- Connects a robot's last joint to its tool head, and lets lamps shine through a light ring between them. 200 a year.
- Datum: the joint's face, z pointing back into the joint.
- Joint: a spigot 73.9 mm across and 14.5 mm long, eight M4 threads at z = -8.5 from 22.5°, a 3 mm dowel at 0° on a 65 mm circle. The spigot's end has a 2 mm chamfer, which squeezes an O-ring of 71 x 1.5 mm into the corner of the socket's floor. A cover band of 84 mm bore, 12 mm wide, starts at z = -2.75. It is in four quarters that meet at 0°, 90°, 180° and 270°, each held by two M2 screws at z = -8.5, 7.5° from its ends.
- Light ring with gaskets: z = -20 to -30, bore 82.1 mm, outside 88 mm.
- Tool head: top at z = -30, with a recess 82 mm across and 2 mm deep. Four M5 screws on a 74 mm circle at 45° and every 90° rise 6 mm above its floor. Two 3 mm pins stand at 145° and 215° on the same circle, 4 mm above the floor.
- Lamp board: 79 mm across at z = -28.5, with arms 40 mm wide at 0°, 90° and 270°, and 34 mm at 180°.
- Cables: two, 3.5 and 4 mm thick, come from the joint's middle and loop above the lamp board at z = -23.2. The loop reaches 38 mm from the axis at 85°.
- Load: 70 N m twist; 128 N at z = -85. IP65.

Nearly every interface is round about one axis, so the piece is turned from 6061, then milled, drilled and painted.

The top is a socket of 74 mm bore with a groove outside, 84 mm across, for the cover band. The groove is 12.5 mm wide, which gives the band 0.25 mm on each side. Below z = -20 a skirt of 81.96 mm passes through the light ring and centres the tool head in its recess.

Four windows cut the skirt into pillars. They are 42 mm wide, and 36 mm at 180°, so each board arm has 1 mm of play on either side. The narrower window leaves metal for the two pin holes. The pillars are 10 mm thick and take the M5 threads, tapped 8 mm deep for the 6 mm that the screws reach.

The pin holes are 0.05 mm loose, because the skirt already centres the head. The screws' grip carries the twist, and the pins back it up.

The part in CadQuery (millimetres):

```python
"""Tool adapter."""

import math
import cadquery as cq

SLIP = 0.04  # off the diameter of a pilot
PIN_PLAY = 0.05  # round a pin in a piece that a pilot centres and the pin only clocks
LEAD_IN = 0.5
BREAK = 0.3  # off the edges that a hand meets
PITCH = {2: 0.4, 2.5: 0.45, 3: 0.5, 4: 0.7, 5: 0.8, 6: 1, 8: 1.25, 10: 1.5, 12: 1.75}
CLEAR = {2: 2.4, 2.5: 2.9, 3: 3.4, 4: 4.5, 5: 5.5, 6: 6.6, 8: 9, 10: 11}
SUNK_HEAD = 2.24  # ISO 10642: head over thread
DRILL_POINT = 118
OUTER_D = 88
BAND_T = 2
BAND_M, BAND_PAIR = 2, 7.5  # thread; angle beside a small band's joint
SEAM_GAP = 0.5
SPIGOT_D = 74
SPIGOT_L = 14.5
SHOULDER_BORE = 56
RADIAL_M = 4
RADIAL_N, RADIAL_START = 8, 22.5
RADIAL_Z = -8.5
RADIAL_SINK = 0.5  # the heads lie so far under the band
DOWEL_D = 3
DOWEL_PCD, DOWEL_TURN = 65, 0
TOOL_BAND_Z, TOOL_BAND_W = -2.75, 12
LIGHT_TOP, LIGHT_H, LIGHT_BORE = -20, 10, 82
HEAD_BORE = 62
HEAD_PILOT = 2
HEAD_WINDOWS = {0: 42, 90: 42, 180: 36, 270: 42}  # turn and width
HEAD_KEY, HEAD_KEY_TURNS = (3, 8), (145, 215)  # pins beside the narrow window, which clock the head and back up its screws' grip
HEAD_PCD = 74
HEAD_M = 5

NECK_D = OUTER_D - 2 * BAND_T
LIGHT_END = LIGHT_TOP - LIGHT_H
TOOL_BAND_JOINTS = (90, 180, 270, 0)


def tan(degrees):
    return math.tan(math.radians(degrees))


def section(*corners):
    """Half section of a round piece as (radius, z), from corners (diameter, z) or (diameter, z, chamfer)."""
    points, out = [cq.Vector(c[0] / 2, c[1], 0) for c in corners], []
    for k, corner in enumerate(corners):
        here, neighbours = points[k], (points[k - 1], points[(k + 1) % len(points)])
        out += [here + (p - here).normalized() * corner[2] for p in neighbours] if len(corner) == 3 else [here]
    return [(round(p.x, 4), round(p.y, 4)) for p in out]


def turned(points):
    return cq.Workplane("XZ").polyline(points).close().revolve(360, (0, 0, 0), (0, 1, 0))


def spaced(count, start=0):
    return [start + k * 360 / count for k in range(count)]


def drill(body, cutter, turns):
    for turn in turns:
        body = body.cut(cutter.rotate((0, 0, 0), (0, 0, 1), turn))
    return body


def blind_hole(d, depth, drill_d, drill_depth):
    """Cutter of a tapped or reamed blind hole that goes up from z = 0."""
    point = drill_depth + drill_d / 2 / tan(DRILL_POINT / 2)
    return turned(section((0, -1), (d, -1), (d, depth), (drill_d, depth), (drill_d, drill_depth), (0, point)))


skirt = LIGHT_BORE - SLIP
top, bottom, end = TOOL_BAND_Z + 0.25, TOOL_BAND_Z - TOOL_BAND_W - 0.25, LIGHT_END - HEAD_PILOT
adapter = turned(section(
    (HEAD_BORE, end), (skirt, end, LEAD_IN), (skirt, LIGHT_TOP), (OUTER_D, LIGHT_TOP, 0.3), (OUTER_D, bottom, BREAK), (NECK_D, bottom), (NECK_D, top), (OUTER_D, top, BREAK),
    (OUTER_D, -SEAM_GAP, 0.3), (SPIGOT_D, -SEAM_GAP, LEAD_IN), (SPIGOT_D, -SPIGOT_L), (SHOULDER_BORE, -SPIGOT_L, 0.3),
    (SHOULDER_BORE, LIGHT_TOP + 1), (HEAD_BORE, LIGHT_TOP + 1)))

# four windows let the lamps shine into the light ring
for turn, wide in HEAD_WINDOWS.items():
    window = (
        cq.Workplane("XY", origin=(0, 0, LIGHT_TOP))
        .box(OUTER_D / 2, wide, 2 * LIGHT_H, centered=(False, True, False))
        .translate((0, 0, -2 * LIGHT_H))
    )
    adapter = drill(adapter, window, [turn])

# radial screws
through = (NECK_D - SPIGOT_D) / 2 + 0.5
clear, sink = CLEAR[RADIAL_M], SUNK_HEAD * RADIAL_M + 2 * RADIAL_SINK
radial = (
    turned(section((0, 1), (sink + 2, 1), (clear, (clear - sink) / 2), (clear, -through), (0, -through)))
    .rotate((0, 0, 0), (0, 1, 0), 90)
    .translate((NECK_D / 2, 0, RADIAL_Z))
)
adapter = drill(adapter, radial, spaced(RADIAL_N, RADIAL_START))

# band screws: one on each side of each joint
band = cq.Workplane("YZ", origin=(NECK_D / 2 + 1, 0, RADIAL_Z)).circle(BAND_M / 2).extrude(-(through + 1))
adapter = drill(adapter, band, [joint + side * BAND_PAIR for joint in TOOL_BAND_JOINTS for side in (-1, 1)])

# clocking dowel, through the shoulder into a window
dowel = (
    cq.Workplane("XY", origin=(DOWEL_PCD / 2, 0, LIGHT_TOP - 1))
    .circle((DOWEL_D + PIN_PLAY) / 2)
    .extrude(-SPIGOT_L - LIGHT_TOP + 2)
)
adapter = drill(adapter, dowel, [DOWEL_TURN])

# head screws
pitch = PITCH[HEAD_M]
screw = blind_hole(HEAD_M, 8, round(HEAD_M - pitch, 2), 8 + 2 * pitch).translate((HEAD_PCD / 2, 0, end))
adapter = drill(adapter, screw, spaced(4, 45))

# head pins
pin_d, pin_depth = HEAD_KEY[0] + PIN_PLAY, HEAD_KEY[1] / 2 + 0.5
pin = blind_hole(pin_d, pin_depth, round(pin_d - 0.2, 1), pin_depth + 1).translate((HEAD_PCD / 2, 0, end))
adapter = drill(adapter, pin, HEAD_KEY_TURNS)

result = adapter
```
